A closed lift box in a vacuum chamber is driven by a NEMA 17 motor, which must come off while the box stays shut; nothing behind the box's wall can be reached. This piece joins motor and wall. From the wall's face on the screw's axis: M3 threads lie 28 mm to each side, 6.5 mm above and below; 3 mm dowels stand 4 mm high at 28 mm to each side; a bearing flange 17 mm wide is 1.2 mm proud; a coupling 19 mm wide lies from 11 to 36 mm, with clamp screws at 14.5 and 32.5 mm, 5.8 mm to one side of the axis, facing down. The motor is 42.3 mm square, with a 22 mm pilot, M3 threads 4.5 mm deep on a 31 mm square and a 20 mm shaft that must fill the coupling from 29 mm on. It gives 0.26 N m. A plate lies 21.65 mm below the axis and reaches 12.7 mm out from the wall. On it lies the box's floor, which carries the wall and reaches as far out; its top is 15.3 mm below the axis, and a notch 60 mm wide, cut to 0.5 mm behind the wall's face, leaves room for the mount. Sixty a year.

Since only the outside can be reached, the mount carries its own lugs. They are 5 mm thick and span 66 mm, so the screw heads at 28 mm stand 4 mm clear of the 42.3 mm body and a key can turn them. The lugs taper to 20 mm at their tips. Dowel holes of 3.03 mm between the screws bring the mount back to the same line each time.

It is milled in one piece from aluminium plate. A 22.04 mm bore centres the motor and clears the coupling by 1.5 mm; a 17.5 mm neck clears the bearing's flange. The body is 44.45 mm long, which puts the shaft's tip at 24.45 mm, past the start of its hub.

The motor's screws sit in counterbores from the wall's side with 21 mm of grip. The wall closes the upper two, so a groove 0.5 mm deep lets air out of them. A window underneath opens both clamp screws. The body clears the plate below by 0.5 mm.

The model, in OpenSCAD:

```openscad
// Lift motor mount.

$fn = 96;
eps = 0.01;

CLEAR_3 = 3.4;
CBORE_3 = 6;
VENT_W = 2.381;  // a groove lets the air out of the two counterbores that the wall closes
VENT_DEEP = 0.5;
RELIEF = 0.5;  // on the neck's diameter: the bearing's flange must not be touched
LEAD_IN = 0.4;
DOWEL_SLIP = 3.03;
CORNER_R = 3.3;  // inside corners that a 6.35 cutter leaves

flange = 17;
side = 42.3;
holes = 31;
pilot = 22;
corner = 4.5;
mount_l = 44.45;

PILOT_PLAY = 0.04;
MOUNT_NECK = 4;
WINDOW_TO = 4;
MOTOR_GRIP = 21;
WINDOW = [18, 26, 23.5];  // window: width, length, middle; under the coupling
LUG_SPAN = 66;  // the lift's motor mount is screwed on from outside, by two lugs
LUG_TIP = 20;
LUG_T = 5;
LUG_SCREWS = [for (y = [-28, 28], z = [-6.5, 6.5]) [y, z]];
LUG_DOWELS = [[-28, 0], [28, 0]];
LUG_VENTS = [[[LUG_SPAN / 2, holes / 2], [-holes / 2, holes / 2]]];

function both(size) = [-size / 2, size / 2];
function square_points(pitch) = [for (x = both(pitch), y = both(pitch)) [x, y]];
function all_round(half) = concat(half, [for (p = half) -p]);

function mount_outline(side, corner) =
    let (h = side / 2)
    all_round([[corner - h, -h], [h - corner, -h], [h, corner - h], [h, h - corner]]);

function lug_outline() =
    let (h = side / 2, x = side / 2 - corner)
    all_round([[-x, -h], [x, -h], [LUG_SPAN / 2, -LUG_TIP / 2], [LUG_SPAN / 2, LUG_TIP / 2]]);

// A flat-bottomed hole, down into the face at z = 0.
module cut(d, deep) {
    translate([0, 0, -deep])
        cylinder(d = d, h = deep + eps);
}

module sunk(sink, through) {
    cut(CBORE_3, sink);
    cut(CLEAR_3, through);
}

// A reamed or bored hole with its lead-in.
module seat(d, deep) {
    rotate_extrude()
        polygon([
            [0, -deep],
            [d / 2, -deep],
            [d / 2, -LEAD_IN],
            [d / 2 + LEAD_IN + eps, eps],
            [0, eps]
        ]);
}

// Air grooves, each between two points, sunk into the face at z = 0.
module vents(grooves) {
    for (g = grooves)
        translate([0, 0, -eps])
            linear_extrude(VENT_DEEP + eps)
                hull()
                    for (p = g)
                        translate(p) circle(d = VENT_W);
}

// Places on the underside, with z along its outward normal.
module under(points) {
    for (p = points)
        translate([p[0], p[1], 0])
            mirror([0, 0, 1])
                children();
}

module window() {
    translate([0, -WINDOW_TO, WINDOW[2]])
        rotate([90, 0, 0])
            linear_extrude(side / 2 - WINDOW_TO + eps)
                offset(r = CORNER_R)
                    offset(delta = -CORNER_R)
                        square([WINDOW[0], WINDOW[1]], center = true);
}

// Along z from the wall's face to the motor; -y is down.
module mount() {
    difference() {
        union() {
            linear_extrude(mount_l) polygon(mount_outline(side, corner));
            linear_extrude(LUG_T) polygon(lug_outline());
        }
        translate([0, 0, mount_l])
            seat(pilot + PILOT_PLAY, mount_l - MOUNT_NECK);  // NEMA 17 pilot
        under([[0, 0]]) cut(flange + RELIEF, MOUNT_NECK + eps);
        under(square_points(holes)) sunk(mount_l - MOTOR_GRIP, mount_l + eps);
        window();

        under(LUG_SCREWS) cut(CLEAR_3, LUG_T + eps);
        under(LUG_DOWELS) seat(DOWEL_SLIP, LUG_T + eps);
        vents(LUG_VENTS);
    }
}

mount();
```
